Three small gearboxes in a floor robot, two for its wheels and one for its brush, use the same first reduction gear. It turns on a fixed 2 mm steel pin. Datum: the pin's axis, with z = 0 at the motor's mounting face. Sizes in mm.

- Input: PA6 pinion, module 0.5, 12 teeth, profile shift +0.3, z = 2.6 to 7.2, centre distance 14.0.
- Output: PA6 wheels, module 0.6, shift -0.3, z = 8.2 to 12.0. One has 50 teeth at 18.6, the other 36 teeth at 14.4.
- Fixed bosses 4.6 across face the gear at z = 2.0 and 12.4.
- In the wheel drives a pinion of radius 5.8 turns at 18.6 from the axis, z = 2.2 to 9.3.
- The input brings up to 22 mN m, and up to 8,600 rpm.
- Light grease, some dust, 10 to 35 °C.
- 300,000 a year.

The centre distances settle the teeth: 2 x 14.0 / 0.5 - 12 = 44 for the wheel, and 2 x 18.6 / 0.6 - 50 = 12 for the pinion. The 36-tooth wheel at 14.4 mm gives 12 as well, so one part serves all three gearboxes.

Acetal runs well on steel and against PA6. At 300,000 a year it is moulded in one piece, teeth and all. The pinion is 2 x (3.6 + 1.3 x 0.6) = 8.76 mm across its tips, so the hub under it is 9 mm: on one of 8.6 mm each tooth would overhang the wheel's recess by 0.08 mm, and the gear wouldn't leave the mould cleanly.

The wheel is 3.6 mm wide. Its web is thinned to 1.6 mm, close to the 1.5 mm rim, so that it cools evenly. The pinion is 5.6 mm long and covers the full 3.8 mm of its mates. Its worst load is 22 x 44/12 = 81 mN m, or 22 N at 3.6 mm radius: 22 / (3.8 x 0.6 x 0.3) = 32 MPa, about half of acetal's yield.

The bore is 2.1 mm. The ends, at 2.2 and 12.2 mm, leave 0.4 mm of end play. The wheel's face lies 0.8 mm behind the thrust boss, which leaves room there for the gate.

CAD program (FreeCAD, mm):

```python
"""First gear."""

import math
import FreeCAD as App
import Part
from FreeCAD import Vector

THIN = 1.6  # gearboxes and inner pieces
STAGES = ((0.5, 12, 44), (0.6, 12, 50), (0.8, 12, 44))  # module, pinion, wheel: 56 to 1
SHIFT, BACKLASH = 0.3, 0.16  # in modules
GEAR_Z = (2.2, 12.2)
FIRST_WHEEL_Z = (3, 6.6)
PIN_D = 2


def polar(r, angle):
    return Vector(r * math.cos(math.radians(angle)), r * math.sin(math.radians(angle)), 0)


def disc(d, start, end):
    return Part.makeCylinder(d / 2, end - start, Vector(0, 0, start))


def teeth(module, count, shift):
    """A 20 degree involute spur gear. Pinions (shift > 0) have a tooth on the x axis, wheels a gap."""
    pitch, involute = module * count / 2, lambda a: math.tan(a) - a
    base, root, tip = pitch * math.cos(math.radians(20)), pitch + module * (shift - 1.25), pitch + module * (shift + 1)
    thickness = module * (math.pi / 2 + 2 * shift * math.tan(math.radians(20)) - BACKLASH / 2)
    half = lambda r: math.degrees(thickness / 2 / pitch + involute(math.radians(20)) - involute(math.acos(min(base / r, 1))))
    step, radii = 360 / count, (root, (max(root, base) + tip) / 2, tip)
    edges = []
    for k in range(count):
        at = step * (k + (shift < 0) / 2)
        edges += [
            Part.Arc(*[polar(r, at - half(r)) for r in radii]).toShape(),
            Part.LineSegment(polar(tip, at - half(tip)), polar(tip, at + half(tip))).toShape(),
            Part.Arc(*[polar(r, at + half(r)) for r in radii[::-1]]).toShape(),
            Part.LineSegment(polar(root, at + half(root)), polar(root, at + step - half(root))).toShape(),
        ]
    return Part.Face(Part.Wire(edges))


def straight(outline, start, end):
    """Extrudes an outline along z from start to end, without draft."""
    return outline.translated(Vector(0, 0, start)).extrude(Vector(0, 0, end - start))


def toothed_wheel(module, count, low, high, hub_d):
    """Rim and hub on a web 1.6 thick."""
    rim, deep = module * (count - 3.1) - 3, (high - low - THIN) / 2
    wheel = straight(teeth(module, count, -SHIFT), low, high)
    for start, end in ((low, low + deep), (high - deep, high)):
        wheel = wheel.cut(disc(rim, start, end).cut(disc(hub_d, start, end)))
    return wheel


gear = toothed_wheel(STAGES[0][0], STAGES[0][2], *FIRST_WHEEL_Z, 9)  # the hub is wider than the pinion, whose teeth would else overhang the recess
gear = gear.fuse(straight(teeth(*STAGES[1][:2], SHIFT), FIRST_WHEEL_Z[1], GEAR_Z[1]))
gear = gear.fuse(disc(4.4, GEAR_Z[0], FIRST_WHEEL_Z[0])).removeSplitter()
gear = gear.cut(disc(PIN_D + 0.1, *GEAR_Z))

result = gear.removeSplitter()
Part.show(result)
```
